A nitrile lip seal keeps dust out of a robot joint where its aluminium output neck enters the housing. Aluminium would wear under the lip, so the neck needs a separate running surface.

Requirements, measured rearwards from the shoulder on the neck:
- The neck is 49.05 mm across and 14 mm long from that shoulder. A clamping ring bears on its end and must seat on the neck alone.
- The seal is made for a 52 mm shaft and stands between 9 and 13 mm.
- The neck turns at up to 35 rpm and may warm to 80 °C.
- The seal is pushed over from the end during assembly and must not be cut.
- No torque passes through the part.
- 500 a year.

420 stainless resists rust and hardens to 52 HRC, so tube of this steel is turned, hardened and ground to 52 mm for the lip.

The bore is 49 mm, 0.05 mm under the neck. Warming the ring by about 100 K takes up that interference, and a little more lets it slide on. In service the aluminium neck grows more than the steel, so the grip tightens with heat.

At 13.8 mm the ring covers the seal's whole place and ends 0.2 mm short of the neck's end. The clamping ring therefore cannot land on it. Chamfers of 0.5 mm outside lead the lip on; the bore's edges are broken by 0.3 mm. The wall is 1.5 mm.

The part in CadQuery (millimetres):

```python
"""Neck collar."""

import cadquery as cq

FREE = 0.2
LEAD = 0.5
BREAK = 0.3
SHIM = 0.5
NECK_SEAL = (52, 58, 4)
BEARING_AT = 9
BEARING_SEAT = BEARING_AT - SHIM
PROJECTION = 37
COLLAR_AT = 29
CLAMP, COLLAR_BORE = 2.5, 49  # thickness of the clamping ring on the neck's end; bore of the collar, which is the seal's track
OUTPUT_LENGTH = PROJECTION + BEARING_SEAT - CLAMP
COLLAR = OUTPUT_LENGTH - COLLAR_AT - FREE

collar = (
    cq.Workplane("XY")
    .circle(NECK_SEAL[0] / 2)
    .circle(COLLAR_BORE / 2)
    .extrude(COLLAR)
    .edges("%CIRCLE")
    .edges(cq.selectors.RadiusNthSelector(-1))
    .chamfer(LEAD)
    .edges("%CIRCLE")
    .edges(cq.selectors.RadiusNthSelector(0))
    .chamfer(BREAK)
)

result = collar
```
